Needed: 600 hubs a year that carry a magnetic ring on the rear end of a robot joint's motor shaft, and steady the slow cable tube inside it. z = 0 is the back of the brake's cover; z points away from the motor.

- Shaft: 33 mm, ending at z = 3.3, up to 3,600 rpm.
- Ring: 50 x 60 x 2 mm, glued on, its reading face at z = 12.5 and adjustable by 0.7 mm either way to meet a gauge.
- Tube bearing: 25 x 32 x 4 mm, z = 5 to 9, its outer ring in the hub.
- Around the hub: the cover's 43 mm hole from z = -2.5 to 0, and below that the brake's 42 mm bore.
- A second ring's hub, 46 mm across, turns slowly inside the first ring from z = 9.5 upward. It slides on the tube and is set to the same gauge, so the two hubs keep their heights to each other.
- The hub must come off with hand tools for work on the brake.

All seats must run true to one another, so I turn the hub from 6061 and drill only the two screw holes.

It grips the shaft from z = -4.5. The sleeve there is 37 mm across, 2.5 mm clear of the brake's bore. Above it a 41 mm collar passes the cover's hole with 1 mm to spare, and its 4 mm wall takes two M3 set screws at a right angle. Loosening them frees the hub. They bear only 1.3 mm from the shaft's end, so their grip must be checked at the outer end of the adjustment.

A rib 1 mm thick stops the tube's bearing and stands 0.7 mm off the shaft's end, which is the travel asked for. The flange spreads to 60 mm under the magnetic ring, and a 1 mm high pilot centres that. Inside it a 47 mm recess, with its floor at z = 9, leaves the slow hub 0.5 mm below and at the side.

The part in CadQuery (millimetres):

```python
"""Arm encoder hub."""

import cadquery as cq


class Sizes:
    """A set of named sizes."""

    def __init__(self, centre_od, hub_seat, output_ring, motor_ring):
        self.centre_od = centre_od
        self.hub_seat = hub_seat
        self.output_ring = output_ring
        self.motor_ring = motor_ring


FIT = 0.04  # comes off each pilot and glued seat inside a joint
BOND = 0.02  # play in a glued bearing seat
EDGE = 0.3  # broken edge
CENTRE_BALL_W = 4
RING_T, HEAD_H, HEAD_GAP = 2, 2, 0.5  # encoder rings and their read heads
LOWER_POST = 15
RINGS_AT = LOWER_POST - HEAD_H - HEAD_GAP
HUB_FRONT = -4.5
HUB_COLLAR = -1
SHAFT_END = 3.3
HUB_PLAY = 0.7
CENTRE_BALL_AT = 5
MOTOR_SET_AT = 2
SET_SCREW_ANGLES = (90, 180)
SET_SCREW_D = 3
SET_SCREW_L = 4
ARM_SET = Sizes(centre_od=32, hub_seat=33, output_ring=(33, 46), motor_ring=(50, 60))


def corners(profile):
    """A profile's (diameter, z) or (diameter, z, chamfer) corners as (radius, z) points."""
    points, out = [cq.Vector(p[0] / 2, p[1]) for p in profile], []
    for k, (p, corner) in enumerate(zip(points, profile)):
        sides = (points[k - 1], points[(k + 1) % len(points)])
        out += [p + (q - p).normalized() * corner[2] for q in sides] if len(corner) > 2 else [p]
    return [(p.x, p.y) for p in out]


def hub_collar(r):
    return r.hub_seat + 2 * SET_SCREW_L


def encoder_hub_profile(r):
    """The motor ring's hub, which also takes the centre shaft's bearing; z = 0 on the brake cover's back."""
    sleeve, collar, rib, (ring_bore, ring_od) = r.hub_seat + 4, hub_collar(r), r.centre_od - 2, r.motor_ring
    top, floor, recess = RINGS_AT - RING_T, CENTRE_BALL_AT + CENTRE_BALL_W, r.output_ring[1] + 1
    return [(r.hub_seat, HUB_FRONT, EDGE), (sleeve, HUB_FRONT, EDGE), (sleeve, HUB_COLLAR), (collar, HUB_COLLAR, EDGE), (collar, floor - 1.5), (ring_od, floor - 1.5, 1),
            (ring_od, top), (ring_bore - FIT, top), (ring_bore - FIT, top + 1, EDGE), (recess, top + 1), (recess, floor), (r.centre_od + BOND, floor, EDGE),
            (r.centre_od + BOND, CENTRE_BALL_AT), (rib, CENTRE_BALL_AT), (rib, SHAFT_END + HUB_PLAY), (r.hub_seat, SHAFT_END + HUB_PLAY)]


def make_encoder_hub(r):
    hub = (
        cq.Workplane("XZ")
        .polyline(corners(encoder_hub_profile(r)))
        .close()
        .revolve(360, (0, 0, 0), (0, 1, 0))
    )
    depth = SET_SCREW_L + 1
    set_screw_hole = (
        cq.Workplane("YZ")
        .workplane(offset=hub_collar(r) / 2 - depth)
        .center(0, MOTOR_SET_AT)
        .circle(SET_SCREW_D / 2)
        .extrude(depth + 1)
    )
    for angle in SET_SCREW_ANGLES:
        hub = hub.cut(set_screw_hole.rotate((0, 0, 0), (0, 0, 1), angle))
    return hub


result = make_encoder_hub(ARM_SET)
```
